This plate is the structure of a centrifuge's lid, under a moulded cover. It must stay flat enough to seal: a rubber lip at radius 172 is bent by only 1.5 mm. Datum: spindle axis on the plate's underside, lid shut; x rearward, y left, in mm.

From below, M5 screws fix the hinges at (163, ±110) and (163, ±130), the strut's lug at (114, 148) and (142, 148), and the lock's striker at (−191, ±15.5) and (−191, ±28.5). The single strut pushes up with 150 N at (128, 156). The cover's bosses take 4.2 mm screws at (−180, ±80), (−180, ±160), (180, ±70) and (180, ±168). It leaves room from x −208 to 199, y ±181, 25 high, and can't be reached into once fitted. A view port stands on the plate at the origin, on a foot 24.2 mm inside and 28.6 outside.

Spills and 70% ethanol reach the underside. 3,000 a year.

One strut pushing near a corner tries to bow the lid off a seal with only 1.5 mm to spare, so stiffness decides the shape. The plate is 2.28 mm DC01 steel, laser-cut, bent and powder-coated.

Its sides and rear are turned up 20 mm inside the cover. One such flange alone has a second moment of 2.28 x 20³ / 12 = 1,520 mm⁴. The whole flat plate, 360 mm wide, has 360 x 2.28³ / 12 = 356 mm⁴. Turned upward, the flanges leave the underside flat for the rubber lip. The corners are left open, so the three bends don't meet.

An M5 thread would get fewer than three turns in this sheet, and the cover hides its upper side. Ten clinch nuts are therefore pressed in from above for hinges, lug and striker. Eight 5.5 mm holes pass the cover's 4.2 mm screws and allow for the moulding's tolerance.

The view hole is 22 mm, so the port's foot rests on steel all round.

The model, in OpenSCAD:

```openscad
// Lid plate. Its sides and its rear are turned up, so that the one strut can't bow it off the gasket.

$fn = 96;
eps = 0.01;

LEAF = 2.28;
CLINCH = 6.4;  // holes of clinch nuts
HALF = 180;
LID_PLATE_X = [-204, 194];
LID_FLANGE = 20;
PORT_D = 24;
LID_SCREWS = [for (s = [-1, 1], p = [[-180, 160], [-180, 80], [180, 70], [180, 168]]) [p[0], s * p[1]]];
HINGE_Y = 120;
HINGE_SCREW_X = 163;
HINGE_PITCH = 20;
STRUT_Y = 156;
STRUT_HEAD = 128;
STRUT_EYE = 9;
LUG_PITCH = 28;
LUG_Y = STRUT_Y + STRUT_EYE / 2 + 0.5;
LUG_SCREW_Y = LUG_Y - 13;
STRIKER_X = -191;
STRIKER_SCREWS = [15.5, 28.5];
LID_FITTINGS = [
    for (s = [-1, 1], k = [-1, 1]) [HINGE_SCREW_X, s * HINGE_Y + k * HINGE_PITCH / 2],
    for (s = [-1, 1]) [STRUT_HEAD + s * LUG_PITCH / 2, LUG_SCREW_Y],
    for (s = [1, -1], y = STRIKER_SCREWS) [STRIKER_X, s * y]
];

front = LID_PLATE_X[0];
rear = LID_PLATE_X[1];
corner = 3 * LEAF;

// A rectangle from the origin, with its lower right corner rounded.
module rounded(size, r) {
    hull() {
        square([size[0] - r, size[1]]);
        translate([0, r]) square([size[0], size[1] - r]);
        translate([size[0] - r, r]) circle(r);
    }
}

// The section of a bent sheet, from the origin out to its turned-up flange; the inside radius is one thickness.
module folded(reach, height, t) {
    difference() {
        rounded([reach, height], 2 * t);
        translate([-eps, t]) rounded([reach - t + eps, height], t);
    }
}

// Round holes to that depth on both sides of the XY plane.
module holes(places, d, depth) {
    for (p = places)
        translate(p) cylinder(d = d, h = 2 * (depth + eps), center = true);
}

difference() {
    union() {
        // Floor and sides
        translate([front, 0, 0])
            rotate([90, 0, 90])
                linear_extrude(rear - corner - front)
                    for (s = [0, 1])
                        mirror([s, 0, 0]) folded(HALF, LID_FLANGE, LEAF);
        // Rear
        rotate([90, 0, 0])
            linear_extrude(2 * (HALF - corner), center = true)
                folded(rear, LID_FLANGE, LEAF);
    }
    holes([[0, 0]], PORT_D - 2, LEAF);
    holes(LID_SCREWS, 5.5, LEAF);
    holes(LID_FITTINGS, CLINCH, LEAF);
}
```
